A conveyor's gear motor needs a cover, 40 a year, to keep hands and dropped screws off it, and the cover must lift straight off for service with the shaft in place. The motor stands on a shelf 88 mm wide, 330 mm long and 10 mm thick on the machine's deck, and reaches 95 mm above the deck, while pallets pass at 102 mm; M3 threads in both sides of the shelf lie 140 and 210 mm from its front end, 5 mm up. Through both sides, 65 mm above the deck, pass a 16 mm tie rod 55 mm from the front end and a turning 25 mm hub at 280 mm; the motor's cable comes in low at the front.

Only 7 mm separate the motor from the pallets. Sheet of 1.5 mm fits: the top's outside is at 98 mm, 1.5 mm over the motor inside and 4 mm under the pallets.

The hood is laser-cut from DC01 and folded into a box without a floor. Its sides are 89 mm apart inside, and stop 0.5 mm above the deck. At the shelf's own width, 88 mm, there would be no play for bending or paint, and the hood would bind on the shelf. So the sides stand 0.5 mm clear of it, and the screws draw them in.

Rod and hub pass through slots, 20 and 29 mm wide, that leave 2 mm around each. The slots run down to the open edge, which lets the hood lift off with both in place.

The end walls are 87 mm deep, and stop 1 mm above the shelf. Walls of 53 mm would let the cable in below them, but leave 35 mm open at both ends, where a hand gets in too. Instead, the 7 mm cable comes in through a notch 12 mm wide and 30 mm high in the middle of the front wall. Four 3.4 mm holes, drilled after bending so that they line up, take the M3 screws.

The hood alone does not keep hands off. Under the hub, 42 mm of each 29 mm slot stands open, where a finger can be drawn in between the turning hub and the slot's edge. The hood can't close the slots itself, because it must lift off past the hub. So the shelf's designer is asked for a plate of 1.5 mm DC01 on the outside of each side. It reaches from 35 to 305 mm from the front end and from 0.5 to 65 mm above the deck, and half-round cut-outs in its top edge stay 2 mm clear of rod and hub. The hood's own screws, M3 x 8, hold it: they go through both sheets and 5 mm into the shelf. With the screws out, the plates tip outward from under rod and hub, and the hood lifts straight off. The conveyor must not run without both plates.

The part in build123d (millimetres):

```python
"""Motor hood. Drawn upside down: its top is z = 0, and the deck z = 98.

y = 0 is the middle of its length, and its front end y = -165. The sizes named _Y count from the middle of the machine, where the shelf's front end is at 310.
"""

import itertools
from build123d import *

CLEAR = {3: 3.4, 4: 4.5, 5: 5.5, 6: 6.6, 8: 9, 10: 11}
SKIN = 1.5
ROLLER_Z = 65
DRIVE_Y = 590
TIE_D = 16
TIE_Y = 365
BED_PLATE_W = 88
BED_PLATE_Y = (310, 640)
BED_PLATE_T = 10
HUB_D = 25
HOOD_TOP = 98
HOOD_SCREW_Y = (450, 520)
HOOD_PLAY, END_GAP = 0.5, 1  # from the shelf's sides, and over its top
CABLE_NOTCH = (12, 30)  # width and height
BASE = (Align.CENTER, Align.CENTER, Align.MIN)


def grid(*axes):
    """Every point with one of the given x, y and z."""
    return list(itertools.product(*(a if isinstance(a, (tuple, list)) else [a] for a in axes)))


def toward(point, way):
    """A place at the point whose z runs the given way."""
    return Plane(origin=point, z_dir=way).location


def boss(points, way, d, length, mode=Mode.ADD):
    with Locations(*[toward(p, way) for p in points]):
        Cylinder(d / 2, length, align=BASE, mode=mode)


def holes(points, way, d, depth):
    """Holes from the points, the given way. One of a thread's major diameter is tapped."""
    boss(points, way, d, depth, Mode.SUBTRACT)


def channel(plane, width, depth, sheet):
    """The section of a sheet bent to a U, with an inside radius of one thickness."""
    with BuildSketch(plane) as shape:
        with Locations((0, depth)):
            RectangleRounded(width, 2 * depth, 2 * sheet)
            RectangleRounded(width - 2 * sheet, 2 * (depth - sheet), sheet, mode=Mode.SUBTRACT)
        with Locations((0, 2 * depth)):
            Rectangle(2 * width, 2 * depth, mode=Mode.SUBTRACT)
    return shape.sketch


width, length = BED_PLATE_W + 2 * (HOOD_PLAY + SKIN), BED_PLATE_Y[1] - BED_PLATE_Y[0]
end_deep = HOOD_TOP - BED_PLATE_T - END_GAP
middle = sum(BED_PLATE_Y) / 2
with BuildPart() as hood:
    extrude(channel(Plane.XZ, width, HOOD_TOP - 0.5, SKIN), amount=length / 2 - 2 * SKIN, both=True)
    extrude(channel(Plane.YZ, length, end_deep, SKIN), amount=width / 2 - 2 * SKIN, both=True)
    with Locations((0, -length / 2, end_deep)):
        Box(CABLE_NOTCH[0], 4 * SKIN, 2 * CABLE_NOTCH[1], mode=Mode.SUBTRACT)  # in the front wall, open below
    # The slots for rod and hub are open below, so that the hood lifts off; a separate plate on each side closes them.
    with BuildSketch(Plane.YZ):
        for y, d in ((TIE_Y, TIE_D), (DRIVE_Y, HUB_D)):
            with Locations((y - middle, HOOD_TOP)):
                SlotCenterToCenter(2 * ROLLER_Z, d + 4, rotation=90)
    extrude(amount=width / 2, both=True, mode=Mode.SUBTRACT)
    for side in (-1, 1):
        holes(grid(side * width / 2, [y - middle for y in HOOD_SCREW_Y], HOOD_TOP - BED_PLATE_T / 2), (-side, 0, 0), CLEAR[3], SKIN)

result = hood.part
```
